To raise a robot's sprung drive unit, a lever pin catches a hook on the unit's horizontal carriage plate. Heights are from the plate's top at rest, distances from the unit's centre plane. The 8 mm pin starts 38 mm up at 15 mm, swings out to 21 mm and ends 68.5 mm up at 19 mm; by then the plate must have risen 18 mm. With the pin parked, the plate must be free to drop 10 mm. The pin runs between two levers 20.6 mm apart. The lift takes 650 N, or about 2,000 N if the actuator stalls. Indoors, 400 a year.

The pin's path fixes the catching face. It ends with its top at 72.5 mm, and the plate must rise 18 mm, so the hook's underside lies 54.5 mm up. When the plate drops 10 mm, the parked pin's top comes to 52 mm, which still leaves 2.4 mm free.

I laser-cut the hook from 12 mm S235 and weld it on edge to the plate. It has 4.3 mm either side between the levers. The arm reaches in to 9 mm from the centre plane, so the pin stays under it all along its swing, and is 14 mm deep.

The upright is the weakest place: 18 x 12 mm just under the arm, with its middle up to 20 mm from the pin. A stalled actuator gives 2,000 × 20 / 648 = 62 MPa of bending and 9 MPa of tension. Toward the weld it widens to 24 mm. The free corners are rounded at 3 mm.

The part in OpenSCAD (millimetres):

```openscad
// Lift hook. x runs out from the unit's centre plane; y is the height above the floor, where the plate's top lies at 181.

$fn = 96;
eps = 0.01;

THICK_PLATE = 10;
CARRIAGE_Z = 171;
CARRIAGE_TOP = CARRIAGE_Z + THICK_PLATE;
LIFT_PIVOT = [-12, 238];
LIFT_ARM = 33;
LIFT_FROM = -35;
LIFT = 18;
RAM_ARM = 43;
RAM_STROKE = 40;
LIFT_SWING = 2 * asin(RAM_STROKE / 2 / RAM_ARM);
LIFT_PIN_D = 7.95;
HOOK_Z = LIFT_PIVOT[1] + LIFT_ARM * sin(LIFT_FROM + LIFT_SWING) + LIFT_PIN_D / 2 - LIFT;  // lost motion leaves the springs free
HOOK_T = 12;
HOOK_TIP = 9;
HOOK_THROAT = 30;
HOOK_BACK = 46;
HOOK_FOOT = HOOK_BACK + 8;
HOOK_R = 3;

top = HOOK_Z + 14;

// rounds outer and inner corners alike
module rounded(r) {
    offset(r = r) offset(delta = -r)
        offset(r = -r) offset(delta = r)
            children();
}

module outline() {
    // the foot runs on below the plate's top and is cut off there, so its corners stay sharp
    extra = 2 * HOOK_R;
    slope = (HOOK_FOOT - HOOK_BACK) / (top - CARRIAGE_TOP);
    difference() {
        rounded(HOOK_R)
            polygon([
                [HOOK_THROAT, CARRIAGE_TOP - extra],
                [HOOK_FOOT + slope * extra, CARRIAGE_TOP - extra],
                [HOOK_BACK, top],
                [HOOK_TIP, top],
                [HOOK_TIP, HOOK_Z],
                [HOOK_THROAT, HOOK_Z]
            ]);
        translate([HOOK_TIP, CARRIAGE_TOP - extra - eps])
            square([HOOK_FOOT, extra + eps]);
    }
}

linear_extrude(height = HOOK_T, center = true)
    outline();
```
